Two metal edge profiles, 25 mm high and mitred, meet at each corner of a firewood rack's roof, and this piece covers the open mitre from above and outside and helps to hold the corner together. Measured from the corner, each profile has M5 screw holes at 19 and 35 mm, 17 mm below its top, and a metal connector behind them takes the same four screws. A gust pulls on the corner with 75 N, sun, rain and frost act on it for years within reach of people's heads and hands, and 80,000 are needed a year, one shape for all four corners.

The shape is a lid with two skirts, which one moulding gives without a seam over the mitre. ASA is chosen because it stands up to sunlight without paint.

Skirts and top are 2 mm thick. The top is cut off at 45 degrees, so it covers the joint and little of the roof, and the skirts run about 54 mm from the corner, well past the outer screws. They are 25 mm deep inside, the full height of the profiles. The outer edges at the corner are rounded at 2.5 mm for heads and hands. The other outer edges stand 2 mm off the profiles and, left sharp, can cut a hand or a scalp. So the slanted edge of the top, the skirts' ends and the outer edges along their bottom are rounded at 1 mm. The skirts end on the same slant as the top, and one rounding runs across the top and down both ends.

The inside has 0.5 degrees of draft to leave the core, which thins the skirts to 1.8 mm at the rim, before its rounding. Two slides form the skirts' outsides and their four 5.8 mm holes, and meet the core at the widest line of the rounded ends. The cap is symmetrical about the mitre, so it fits every corner. On two screws, 75 N presses the plastic with about 4 MPa.

The part in FreeCAD (millimetres):

```python
"""Corner cap. Covers a roof corner that lies at the origin; the roof is toward +x and +y."""

import math

import FreeCAD as App
import Part
from FreeCAD import Vector

PROFILE_H = 25
TIP_R = 0.5
SCREW_HOLE = 5.8
CORNER_DROP = 17  # corner screws below the profile top
CORNER_HOLES = (19, 35)  # from the roof's corner
CAP_LEG, CAP_T = 53, 2
CAP_DRAFT = 0.5
EDGE_R = 1  # on the slanted edge, the skirts' ends and the rim, for heads and hands


def cap_screws(along, normal):
    """The screw holes through the cap's wall on the given plane."""
    start = Vector(0, 0, -CORNER_DROP) - normal * CAP_T
    return Part.makeCompound(
        [Part.makeCylinder(SCREW_HOLE / 2, 2 * CAP_T, start + along * h, normal) for h in CORNER_HOLES]
    )


def square(low, high, z):
    """A square wire from low to high in both x and y."""
    return Part.makePolygon(
        [Vector(low, low, z), Vector(high, low, z), Vector(high, high, z), Vector(low, high, z), Vector(low, low, z)]
    )


def cap_hollow(reach):
    """The drafted room inside the corner cap."""
    depth = PROFILE_H + EDGE_R  # out past the rounded rim
    out = depth * math.tan(math.radians(CAP_DRAFT))
    room = Part.makeLoft([square(0, reach, 0), square(-out, reach + out, -depth)], True, True)
    edges = [e for e in room.Edges if any(v.Z > -depth / 2 for v in e.Vertexes)]  # all but the bottom ones
    return room.makeFillet(TIP_R, edges)


# everything beyond the slanted edge from leg to leg
half = PROFILE_H + CAP_T
beyond = Part.Face(
    Part.makePolygon(
        [
            Vector(2 * CAP_LEG, -CAP_LEG, -half),
            Vector(2 * CAP_LEG, 2 * CAP_LEG, -half),
            Vector(-CAP_LEG, 2 * CAP_LEG, -half),
            Vector(2 * CAP_LEG, -CAP_LEG, -half),
        ]
    )
).extrude(Vector(0, 0, 2 * half))

# the slant cuts the skirts to length
cap = Part.makeBox(2 * CAP_LEG, 2 * CAP_LEG, PROFILE_H + CAP_T, Vector(-CAP_T, -CAP_T, -PROFILE_H))

# the three edges that meet at the outer corner
tip = Vector(-CAP_T, -CAP_T, CAP_T)
tip_edges = [e for e in cap.Edges if any(v.Point.distanceToPoint(tip) < 1e-3 for v in e.Vertexes)]
cap = cap.makeFillet(CAP_T + TIP_R, tip_edges).cut(beyond)

# the rim and the slant
outer_edges = [
    e
    for e in cap.Edges
    if all(abs(v.Z + PROFILE_H) < 1e-3 for v in e.Vertexes)
    or all(abs(v.X + v.Y - CAP_LEG) < 1e-3 for v in e.Vertexes)
]
cap = cap.makeFillet(EDGE_R, outer_edges)

cap = cap.cut(cap_hollow(2 * CAP_LEG))
cap = cap.cut(cap_screws(Vector(1, 0, 0), Vector(0, 1, 0)))
cap = cap.cut(cap_screws(Vector(0, 1, 0), Vector(1, 0, 0)))

result = cap
Part.show(result)
```
